Left upright of a rack for 25 steel frames: 212 mm over flats, 194 bore, 1.2 thick, 40 N in all. Datum: base, mid-length (front negative), rack centre plane.

- Base 212 long; outer face 111 out.
- Slot centres 12.5 up, then every 4.8, within 0.1. Total side play 1 to 2.5. Slots countable from the front.
- Tray and crossbar shoulders butt at 99 out. Tray top 142 up; the rack stacked above must clear it.
- Tray screws M4, 4 mm heads: at -66.5 and 38.5, 136 up.
- Crossbar tongue 19 × 3, 8.5 long, corners R1: centred at 15, underside 5 up. M3 screws from below, 3 mm heads: at 9 and 21, 104 out.
- Rear-stop screws M3, 2 mm heads: at 70, 31.7 and 108.5 up.
- Stacking dowel 5 × 12, 4 proud: mid-length, 106 out; the rack below has the same.

Lift 80 N. Washed in water. 2,000 a year.

The slots run straight from front to back, so I extrude the section in 6063-T6, saw it, and mill what needs accuracy. The part is 12 mm thick: grooves 8 mm deep give 2 mm of frame play and leave a 4 mm web.

Each groove narrows from 3.8 mm at the mouth to 2.9 mm. A flat 5 mm shelf carries the frame, and the rib falls away towards its tip. Milling shelves and foot in one set-up is meant to hold the 0.1 mm, which gauging must confirm. A 6 mm bevel and flared slot ends lead frames in; round ticks mark every second slot.

The top edge at 142.9 mm clears the tray by 0.9 mm. The dowel is pressed into a 4.97 mm hole, 8 mm deep; the socket below is 5.5 mm wide and 5 mm deep.

The round-ended mortise, 20.5 × 3.3 mm, suits an end mill and centres the tongue within 0.1 mm. All screw heads are sunk. The stop screws' 2.5 mm counterbores leave 1.5 mm of web. Black anodising finishes it.

The part in build123d (millimetres):

```python
"""Left side. x = 0 is at the rib tips, 99 mm from the rack's centre plane; the outer face is at x = -12."""

from build123d import *

WIDTH, LENGTH, HEIGHT = 222, 212, 142.9
LEFT, RIGHT = -1, 1
EDGE_R = 0.4  # corners of the slot mouths
FRAME_FLATS, FRAME_PLAY = 212, 2
SLOTS, PITCH, FIRST_SLOT = 25, 4.8, 12.5  # from the base to the first slot's middle
SLOT_MOUTH, SLOT_FLOOR, SLOT_DEPTH = 3.8, 2.9, 8
SHELF_W = 5  # the milled flat that carries the frame; from it the rib falls away to its tip, clear of the tape stretched across the frame
SLOT_Z = [FIRST_SLOT + i * PITCH for i in range(SLOTS)]
MIDDLE_Z = SLOT_Z[SLOTS // 2]
SPAN = FRAME_FLATS + FRAME_PLAY - 2 * SLOT_DEPTH  # between the rib tips
SIDE_T = (WIDTH - SPAN) / 2
NOSE_Y, NOSE_BEVEL, CORNER = -LENGTH / 2, 6, 1.5
LEAD_W, LEAD_DEPTH = 4.5, 1  # each slot flares at 45 degrees on the bevel, which points the rib ends
TICK_D, TICK_DEPTH = 3, 0.3  # the slots are counted by a tick at every second one
TICK_X, TICK_Z = (SLOT_DEPTH + SIDE_T) / 2, SLOT_Z[1::2]
PIN_X = 7
PIN_LENGTH = 12
PIN_PROUD = 4
PIN_SEAT_D, PIN_SEAT_DEPTH = 4.97, PIN_LENGTH - PIN_PROUD  # reamed; the pin is pressed home
SEAT_CHAMFER = 0.15
SOCKET_D, SOCKET_MOUTH = 5.5, 6.2
SOCKET_DEPTH = 5
CLEAR_D, SINK_D = {3: 3.4, 4: 4.5}, {3: 6, 4: 8}
TRAY_SCREW, STOP_SCREW, BAR_SCREW = 4, 3, 3
STOP_SINK, BAR_SINK = 2.5, 3.3
TRAY_SINKS = {LEFT: (4.5, 4.5), RIGHT: (7, 4.5)}  # depths, front then rear; this part uses the left pair
TRAY_Y, TRAY_Z = -14, 130
TRAY_W = 112
TRAY_H = 12
RIM = 7
RIM_Y = [-(TRAY_W - RIM) / 2, (TRAY_W - RIM) / 2]
TRAY_SCREW_Z = TRAY_Z + TRAY_H / 2
BAR_Y = 15
BAR_Z = 5
BAR_HOLE_X, BAR_HOLE_Y = 5, [-6, 6]
BAR_HOLE_DEPTH = 9
MORTISE_W, MORTISE_H, MORTISE_DEPTH = 20.5, 3.3, 9  # its round ends centre the tongue within 0.1
STOP_Y = 70
STOP_HOLE_Z = [-8 * PITCH, 8 * PITCH]
GROOVE = [(0, -SLOT_MOUTH / 2), (SLOT_DEPTH - SHELF_W, -SLOT_FLOOR / 2), (SLOT_DEPTH, -SLOT_FLOOR / 2),
          (SLOT_DEPTH, SLOT_FLOOR / 2), (0, SLOT_MOUTH / 2)]
SIDE_SECTION = [(0, HEIGHT), (SIDE_T, HEIGHT), (SIDE_T, 0), (0, 0)] + [(x, z + dz) for z in SLOT_Z for x, dz in GROOVE]


def plain_side(hand):
    """What both sides share, built right-handed."""
    outer, top = Plane.YZ.offset(SIDE_T), Plane.XY.offset(HEIGHT)
    with BuildPart() as side:
        with BuildSketch(Plane.XZ) as section:
            Polygon(*SIDE_SECTION, align=None)
            fillet(section.vertices().group_by(Axis.X)[0].sort_by(Axis.Y)[1:-1], EDGE_R)
        extrude(amount=LENGTH / 2, both=True)
        with BuildSketch(Plane.YZ) as outline:
            Rectangle(LENGTH, HEIGHT, align=(Align.CENTER, Align.MIN))
            chamfer(outline.vertices(), CORNER)
        extrude(amount=SIDE_T, mode=Mode.INTERSECT)
        with BuildSketch():  # lead-in for the frames
            Polygon((0, NOSE_Y), (NOSE_BEVEL, NOSE_Y), (0, NOSE_Y + NOSE_BEVEL), align=None)
        extrude(amount=HEIGHT, mode=Mode.SUBTRACT)
        with BuildSketch(Plane((NOSE_BEVEL, NOSE_Y, 0), x_dir=(0, 0, 1), z_dir=(-1, 1, 0))):
            with Locations(*[(z, 0) for z in SLOT_Z]):
                Trapezoid(LEAD_W, LEAD_DEPTH, 45, align=(Align.CENTER, Align.MIN))
        extrude(amount=SIDE_T, both=True, mode=Mode.SUBTRACT)
        with BuildSketch(Plane.XZ.offset(-NOSE_Y)):
            with Locations(*[(TICK_X, z) for z in TICK_Z]):
                Circle(TICK_D / 2)
        extrude(amount=-TICK_DEPTH, mode=Mode.SUBTRACT)
        with BuildSketch(Plane.YZ):
            with Locations((BAR_Y, BAR_Z + MORTISE_H / 2)):
                SlotOverall(MORTISE_W, MORTISE_H)
        extrude(amount=MORTISE_DEPTH, mode=Mode.SUBTRACT)
        with Locations(outer):
            for y, sink in zip(RIM_Y, TRAY_SINKS[hand]):
                with Locations((TRAY_Y + y, TRAY_SCREW_Z)):
                    CounterBoreHole(CLEAR_D[TRAY_SCREW] / 2, SINK_D[TRAY_SCREW] / 2, sink)
            with Locations(*[(STOP_Y, MIDDLE_Z + z) for z in STOP_HOLE_Z]):
                CounterBoreHole(CLEAR_D[STOP_SCREW] / 2, SINK_D[STOP_SCREW] / 2, STOP_SINK)
        with Locations(top * Pos(PIN_X, 0)):
            CounterSinkHole(PIN_SEAT_D / 2, PIN_SEAT_D / 2 + SEAT_CHAMFER, PIN_SEAT_DEPTH, 90)
        with Locations(Pos(PIN_X, 0) * Rot(X=180)):
            CounterSinkHole(SOCKET_D / 2, SOCKET_MOUTH / 2, SOCKET_DEPTH, 90)
        with Locations(*[Pos(BAR_HOLE_X, BAR_Y + y) * Rot(X=180) for y in BAR_HOLE_Y]):
            CounterBoreHole(CLEAR_D[BAR_SCREW] / 2, SINK_D[BAR_SCREW] / 2, BAR_SINK, BAR_HOLE_DEPTH)
    return side.part


with BuildPart() as side:
    add(plain_side(LEFT))
    mirror(about=Plane.YZ, mode=Mode.REPLACE)

result = side.part
```
